Closes a pool robot's dry motor box, 5 m under chlorinated water, and carries the pump. Origin: middle of the box's rim; z up from the sealing face; mm.
- Rim 186 × 141.5, corners R9, wall 3.2. The box's flange stands out 5.8 round it, with a 3.5 O-ring in a groove 4.6 wide, centred 1.3 outside the rim. 3.5 screws at x ±101.3, y -60.75, 0.25, 60.75, and at x 0, ±60, y ±79.05.
- Pump axis (0, 36.25). The 900 g motor, giving off 17 W, hangs on a metal plate touching z 0, with 3.5 screws ±60, ±19 from the axis. Its 15.9 spigot ends at z 6.7. The heads of its four M3 screws, 5.6 across, stand on the plate up to z 2.4, on a 35 circle at 45° to x.
- Its 8 mm shaft leaves upward through two 8 × 16 × 7 lip seals; the propeller begins at z 38.
- Pump duct: four 3.5 screws, ±44, ±22 from the axis, at z 28.
- M16 socket with a flat at (8, -27.75).
- Cable, 8 across, centred at z 30.5, clamped about (62, -27.75) by two 4.2 screws, 18 apart.

20,000 a year.

At 5 m the cover carries 186 × 141.5 mm × 0.049 MPa = 1.3 kN inward. I mould it in glass-filled PP, 3.4 mm thick, with crossing ribs 14 mm high on the wet side, where the motors leave them room. The load presses it onto the O-ring, and the twelve screws sit in ears outside the seal.

A snout round the pump shaft rises to z 21.4. One seat, 15.95 mm across and 21.4 mm deep, takes the spigot and both seals, which keeps them in line. It is moulded undersize and bored, because draft would leave a seal loose at one end.

The plate's screws go into blind bosses, so none opens a path for water, and the plate passes its heat into the wetted cover. Posts at z 28 carry the duct. Three edges under the cable give its clamp something to bite against. A lip below locates the cover in the box.

CAD program (CadQuery, mm):

```python
"""Motor box cover. The brief's origin, the middle of the box's rim, lies at (0, 72.75, 118) here; the axes point the same way."""

import math
import cadquery as cq

SIDES = (1, -1)  # left, right
DRAFT = 1.0
BIG_PILOT = 3.3
BIG_BOSS = 8.6
MID_PILOT, MID_CLEAR, MID_BOSS = 2.8, 3.9, 7.2  # 3.5 x 13
CABLE_D = 8
BOX_TOP = 118
BOX_WALL = 3.2
BOX_X = 93
BOX_FRONT = 2
BOX_REAR = 143.5
BOX_R = 9
BOX_SCREWS = [(s * 101.3, y) for s in SIDES for y in (12, 73, 133.5)] + [(x, y) for x in (-60, 0, 60) for y in (-6.3, 151.8)]
GROOVE_W = 4.6
LIP = 2.2
COVER_T = 3.4
SNOUT_D = 22
MOTOR_PCD = 35
SEAL_OD = 16
SEAT_D, SEAT_DEPTH = SEAL_OD - 0.05, 22  # one bore takes the motor's spigot and both seals
SHEET_T = 2.28
PLATE_SCREWS = (60, 19)
PUMP_FACE = BOX_TOP - SHEET_T
PUMP_Y = 109
PUMP_SNOUT = 139.4
SOCKET_AT = (8, 45)
PLUG_Z = 148.5
CLAMP_X = 62
CLAMP_PITCH = 18
CLAMP_TOOTH = 1.5
TOOTH_PITCH = 9
CABLE_GRIP = 6.2
COVER_RIB = 14
SOCKET_FLAT = 15
DUCT_Z = 146
DUCT_EARS = (44, 22)

BOX_LENGTH = BOX_REAR - BOX_FRONT
BOX_MID = (BOX_FRONT + BOX_REAR) / 2
FLANGE = 2 * LIP + GROOVE_W - BOX_WALL  # how far the sealing flange stands out
CLAMP_Z = PLUG_Z + CABLE_GRIP / 2 + CLAMP_TOOTH

plate_screws = [(i * PLATE_SCREWS[0], PUMP_Y + j * PLATE_SCREWS[1]) for i in SIDES for j in SIDES]
duct_posts = [(i * DUCT_EARS[0], PUMP_Y + j * DUCT_EARS[1]) for i in SIDES for j in SIDES]
clamp_screws = [(CLAMP_X, SOCKET_AT[1] + s * CLAMP_PITCH / 2) for s in SIDES]


def tan(degrees):
    return math.tan(math.radians(degrees))


def box_rim(z, inset):
    """The outline of the box at height z, moved in all round by inset."""
    rim = cq.Sketch().rect(2 * (BOX_X - inset), BOX_LENGTH - 2 * inset).vertices().fillet(BOX_R - inset)
    return cq.Workplane("XY", origin=(0, BOX_MID, z)).placeSketch(rim)


def boss(diameter, start, end, points, draft=0.6):
    """Round bosses or core pins, of that diameter at z = start, narrowing toward z = end."""
    length = abs(end - start)
    cone = cq.Solid.makeCone(
        diameter / 2, diameter / 2 - length * tan(draft), length, cq.Vector(0, 0, start), cq.Vector(0, 0, end - start)
    )
    return cq.Workplane("XY").pushPoints(points).eachpoint(lambda loc: cone.moved(loc))


def pilot(diameter, mouth, depth, points):
    """The cored holes of thread-forming screws; depth is negative if they run down."""
    return boss(diameter + 0.1, mouth - math.copysign(0.5, depth), mouth + depth, points, 0.55)


def ribs(width, length, start, end, points):
    """Upright ribs, of that size at z = start, narrowing toward z = end."""
    return cq.Workplane("XY", origin=(0, 0, start)).pushPoints(points).rect(width, length).extrude(end - start, taper=0.6)


top = BOX_TOP + COVER_T
cover = box_rim(BOX_TOP, -FLANGE).extrude(COVER_T, taper=DRAFT)

# an ear from each of the cover's screws in to the wall
r = (MID_BOSS + 0.8) / 2
ear = (
    cq.Workplane("XY", origin=(0, 0, BOX_TOP))
    .moveTo(-5, -r)
    .lineTo(0.2, -r)
    .tangentArcPoint((r, -0.2), relative=False)
    .lineTo(r, 0.2)
    .tangentArcPoint((0.2, r), relative=False)
    .lineTo(-5, r)
    .close()
    .extrude(COVER_T, taper=0.6)
)
for x, y in BOX_SCREWS:
    heading = (0 if x > 0 else 180) if abs(x) > BOX_X else (90 if y > BOX_REAR else 270)
    cover = cover.union(ear.rotate((0, 0, 0), (0, 0, 1), heading).translate((x, y, 0)))

# locating lip
lip = box_rim(BOX_TOP, BOX_WALL + 0.4).extrude(-3, taper=3)
lip = lip.cut(box_rim(BOX_TOP - 4, BOX_WALL + 2.4 - 4 * tan(3)).extrude(4, taper=3))
cover = cover.union(lip)

# ribs against 5 m of water
cover = cover.union(ribs(2 * BOX_X, 2.5, top, top + COVER_RIB, [(0, 20), (0, 72)]))
cover = cover.union(ribs(2.5, BOX_LENGTH, top, top + COVER_RIB - 0.5, [(-DUCT_EARS[0], BOX_MID), (DUCT_EARS[0], BOX_MID)]))

# snout
cover = cover.union(boss(SNOUT_D, PUMP_SNOUT, top - 1, [(0, PUMP_Y)], -0.6))
inner, outer = SNOUT_D / 2 - 3, MOTOR_PCD / 2 + 6
cover = cover.union(
    cq.Workplane("XY", origin=(0, PUMP_Y, top - 1))
    .polarArray((inner + outer) / 2, 45, 360, 4)
    .rect(outer - inner, 11.6)
    .extrude(3, taper=3)
)  # these roof the motor screws' heads

# screw posts
cover = cover.union(boss(MID_BOSS, DUCT_Z, top - 1, duct_posts, -0.6))
cover = cover.union(boss(MID_BOSS + 0.6, PUMP_FACE + 16.5, top - 1, plate_screws, -0.6))
cover = cover.union(boss(BIG_BOSS, CLAMP_Z, top - 1, clamp_screws, -0.6))
cover = cover.union(ribs(2 * (CLAMP_X - DUCT_EARS[0]), 2.2, top, top + COVER_RIB - 1, clamp_screws))

# the clamp presses the cable onto these edges
tooth_top = PLUG_Z - CABLE_GRIP / 2
spread = 2 * (tooth_top - top + 1) * tan(0.6)
teeth = [(CLAMP_X + k * TOOTH_PITCH, SOCKET_AT[1]) for k in (-1, 0, 1)]
cover = cover.union(ribs(2.2 + spread, CLAMP_PITCH + spread, top - 1, tooth_top, teeth))
web_top = PLUG_Z - CABLE_D / 2 - 1.5
spread = 2 * (web_top - top + 1) * tan(0.6)
cover = cover.union(ribs(2 * TOOTH_PITCH + spread, 2 + spread, top - 1, web_top, [(CLAMP_X, SOCKET_AT[1])]))

# screw holes
cover = cover.cut(pilot(MID_PILOT, DUCT_Z, top + 1 - DUCT_Z, duct_posts))
cover = cover.cut(pilot(BIG_PILOT, CLAMP_Z, top + 1 - CLAMP_Z, clamp_screws))
cover = cover.cut(pilot(MID_PILOT, BOX_TOP, 11.8, plate_screws))
cover = cover.cut(
    cq.Workplane("XY", origin=(0, 0, BOX_TOP - 1)).pushPoints(BOX_SCREWS).circle(MID_CLEAR / 2).extrude(COVER_T + 2)
)

# the socket's hole, with its flat toward +x
socket_r = 16.2 / 2
flat_x = SOCKET_FLAT + 0.2 - socket_r
flat_y = math.sqrt(socket_r**2 - flat_x**2)
cover = cover.cut(
    cq.Workplane("XY", origin=(*SOCKET_AT, BOX_TOP - 1))
    .moveTo(flat_x, flat_y)
    .threePointArc((-socket_r, 0), (flat_x, -flat_y))
    .close()
    .extrude(COVER_T + 2)
)

# pockets for the motor screws' heads
inner, outer = SNOUT_D / 2 + 0.5, MOTOR_PCD / 2 + 3.4
cover = cover.cut(
    cq.Workplane("XY", origin=(0, PUMP_Y, BOX_TOP - 0.1))
    .polarArray((inner + outer) / 2, 45, 360, 4)
    .rect(outer - inner, 6.8)
    .extrude(2.9, taper=3)
)

# the seat of the motor's spigot and its two lip seals, with a lead-in at the mouth
cover = cover.cut(
    cq.Workplane("XY", origin=(0, PUMP_Y, PUMP_SNOUT - SEAT_DEPTH)).circle(SEAT_D / 2).extrude(SEAT_DEPTH + 1)
)
cover = cover.cut(boss(SEAL_OD + 1.2, PUMP_SNOUT + 0.1, PUMP_SNOUT - 0.6, [(0, PUMP_Y)], 45))

result = cover
```
